Behind this window a toy robot's red, green and blue lamps show its mode; unlit, it should look dark and hide the board, which lies about 9 mm behind the chest's skin. It goes in from the front through a pocket and rests on a ledge 2.35 mm below the skin, and a panel is then glued over it, whose underside is 1.05 mm below the skin. The panel's opening runs from z 36.2 to 64.6 above the torso's underside, 16 mm wide at the bottom and 26 mm at the top before its corners are rounded, to a radius of 6 mm below and 4.5 mm above, with 0.1 mm of play; the pocket is 1.75 mm larger than that outline all round. Children will press and knock it, and 100,000 are made a year.

The window must pass coloured light, hide a board and take a knock. Smoked polycarbonate does all three, where clear acrylic would crack sooner and hide nothing.

A flange 1.6 mm wide runs round it. It is 1.2 mm thick, in the 1.3 mm between ledge and panel, so once the panel is glued the window cannot come out either way.

The middle stands through the opening as a shallow box with 1.8 mm walls, hollow behind. A solid block would sink and cool slowly. Its flat face leans 3.4 degrees and stands about 1.4 mm proud of the chest at mid height, with a 1.3 mm bevel round it. Straight side walls would scuff as they leave the mould, so the box's narrow toward the face by 1 degree, inside and out, about 0.05 mm a side over their 2 to 3 mm. The outer taper starts level with the deepest part of the flange, which keeps the gap to the panel under 0.2 mm.

The lower edge of the flange is cut back 0.4 mm. This flat leaves room in the pocket for the stub of the gate, which the panel then covers.

The part in build123d (millimetres):

```python
"""Chest window."""

import math
from bisect import bisect
from functools import cache
from itertools import accumulate
from build123d import *

X = Vector(1, 0, 0)
Y = Vector(0, 1, 0)
FRONT = -1
BACK = 1
CUT = Mode.SUBTRACT
KEEP = Mode.INTERSECT
BODY_WALL = 2.2
SKIN_DRAFT = 1.5
LEAN = math.tan(math.radians(SKIN_DRAFT))
GLUE = 0.05
TORSO_ROWS = {
    FRONT: [(-3, 23.4, 9, 15.5), (1, 24.2, 12.5, 19.8), (5, 25, 15.3, 23), (11, 26.2, 18, 25.6), (22, 28.4, 20.8, 27.6), (37, 31.6, 22.6, 28.5), (52, 34.3, 22, 28.2), (64, 35.5, 19, 26.8), (80, 35.5, 13.5, 23.4)],
    BACK: [(-3, 23.4, 17.5, 22), (1, 24.2, 18.3, 23.5), (5, 25, 19, 24.7), (11, 26.2, 19.8, 25.8), (22, 28.4, 20.8, 27), (37, 31.6, 21.5, 28), (52, 34.3, 21.8, 28.5), (64, 35.5, 21.6, 28.2), (72, 35.5, 20.6, 26), (80, 35.5, 16.5, 19.5)],
}
TORSO_HIGH, TORSO_BEVEL = 77.5, {FRONT: 2.4, BACK: 3.4}
TORSO_TOP = {FRONT: [(10, 77.2), (17, 73.6), (31, 69.2)], BACK: [(14, 77), (23, 74), (31, 68)]}  # depth, z
PANEL_T = 1.05
WINDOW, WINDOW_Z, WINDOW_FACE, WINDOW_TILT = [(8, 36.2, 6), (13, 64.6, 4.5)], 50, -29.7, 3.4
WINDOW_BEVEL, WINDOW_FLANGE, WINDOW_T = 1.3, 1.6, 1.8
GATE_FLAT = 0.4
WINDOW_DRAFT = 1  # degrees, on the box's side walls, inside and out


def outline(corners, both=True, grow=0.0):
    """A sketch through corners (x, y, radius); both: they are one side of it."""
    corners = [*corners, *[(-c[0], *c[1:]) for c in corners[::-1] if both]]
    with BuildSketch() as sketch:
        Polygon(*[c[:2] for c in corners], align=None)
        if grow:
            offset(amount=grow, kind=Kind.INTERSECTION)
        for x, y, r in (c for c in corners if len(c) > 2 and c[2] and c[2] + grow > 0.1):
            fillet(sketch.vertices().sort_by_distance((x, y, 0))[0], r + grow)
    return sketch.sketch


def layer(sketch, plane, deep, over=None, under=None):
    """What the sketch covers between two skins."""
    with BuildPart() as cut:
        extrude(plane * sketch, deep, dir=plane.z_dir)
        if over:
            add(over, mode=KEEP)
        if under:
            add(under, mode=CUT)
    return cut.part


def curve(rows, at):
    """The sizes at any station, on smooth curves through the rows that never overshoot them."""
    k = min(max(bisect([r[0] for r in rows], at) - 1, 0), len(rows) - 2)

    def slope(i, j):
        p, q = ((rows[n + 1][j] - rows[n][j]) / (rows[n + 1][0] - rows[n][0]) for n in (max(i - 1, 0), min(i, len(rows) - 2)))
        return 2 * p * q / (p + q) if p * q > 0 else 0

    h = rows[k + 1][0] - rows[k][0]
    t = (at - rows[k][0]) / h
    return [(1 + 2 * t) * (1 - t) ** 2 * rows[k][j] + t * (1 - t) ** 2 * h * slope(k, j) + t * t * (3 - 2 * t) * rows[k + 1][j] + t * t * (t - 1) * h * slope(k + 1, j) for j in range(1, len(rows[0]))]


def even(rows, count):
    """Rows at even steps along the skin: a loft through uneven sections bulges."""
    run = [0, *accumulate(math.hypot(b[0] - a[0], max(abs(v - u) for u, v in zip(a[1:], b[1:]))) for a, b in zip(rows, rows[1:]))]
    return [curve([(s, *r) for s, r in zip(run, rows)], run[-1] * k / (count - 1)) for k in range(count)]


def eased(corners):
    """A closed section through corners (point, ease); each is blended over its ease, one length or (before, after)."""
    edges, ends = [], []
    for k, (p, ease) in enumerate(corners):
        a, b = ease if isinstance(ease, tuple) else (ease, ease)
        p, before, after = Vector(p), Vector(corners[k - 1][0]), Vector(corners[(k + 1) % len(corners)][0])
        ends.append((p + (before - p).normalized() * a, p, p + (after - p).normalized() * b))
    for k, (a, p, b) in enumerate(ends):
        if (a - p).length:
            edges.append(Edge.make_bezier(a, p, b))
        edges.append(Edge.make_line(b, ends[(k + 1) % len(ends)][0]))
    return Wire(edges)


@cache
def torso_half(side, wall=0.0):
    """The torso before or behind its seam, less a wall."""
    sections = []
    for z, half, corner, middle in even(TORSO_ROWS[side], 12):
        half, corner, middle, bevel = half - wall, corner - wall * 1.05, middle - wall * 1.05, TORSO_BEVEL[side] - wall * 0.4
        edge, bow = half - corner * LEAN, side * (middle + (middle - corner) / 3)
        left = [Vector(half, -side * bool(wall), z), Vector(edge, side * (corner - 1.3 * bevel), z), Vector(edge - bevel, side * corner, z)]
        right = [Vector(-p.X, p.Y, p.Z) for p in left]
        line = [*right[::-1], *left]
        sections.append(Wire([Edge.make_bezier(left[2], (edge / 2, bow, z), (-edge / 2, bow, z), right[2]), *(Edge.make_line(a, b) for a, b in zip(line, line[1:]))]))
    *slope, last = [(side * y, z - wall * (1.15 if k else 1)) for k, (y, z) in enumerate(TORSO_TOP[side])]
    profile = [((-2 * side, wall - 2 * LEAN), 0), ((-2 * side, TORSO_HIGH - wall), 0), *((p, 3) for p in slope), (last, 0), ((last[0], wall + abs(last[0]) * LEAN), 0)]
    with BuildPart() as half:
        add(Solid.make_loft(sections))
        extrude(Face(eased([((0, *p), ease) for p, ease in profile])), 45, both=True, mode=KEEP)
    return half.part


CHEST = Plane.XZ.offset(5)  # sketches on it are extruded forward through the chest
WINDOW_PLANE = Plane((0, WINDOW_FACE, WINDOW_Z), x_dir=X, z_dir=(-Y).rotate(Axis.X, -WINDOW_TILT))

with BuildPart() as window:
    extrude(Plane.XZ.offset(24) * outline(WINDOW), 12, dir=-Y, taper=WINDOW_DRAFT)  # from as far forward as the flange allows: the panel's gap stays small
    split(bisect_by=WINDOW_PLANE, keep=Keep.BOTTOM)
    chamfer(window.faces().sort_by(Axis.Y)[0].edges(), WINDOW_BEVEL)
    add(layer(outline(WINDOW, grow=WINDOW_FLANGE), CHEST, 30, torso_half(FRONT, PANEL_T + GLUE)))
    add(torso_half(FRONT, BODY_WALL + 0.1), mode=CUT)
    split(bisect_by=Plane.XY.offset(WINDOW[0][1] - WINDOW_FLANGE + GATE_FLAT))
    with BuildPart(mode=CUT):
        extrude(Plane.XZ.offset(22) * outline(WINDOW, grow=-WINDOW_T), 12, dir=-Y, taper=WINDOW_DRAFT)
        split(bisect_by=WINDOW_PLANE.offset(-WINDOW_T), keep=Keep.BOTTOM)

result = window.part
```
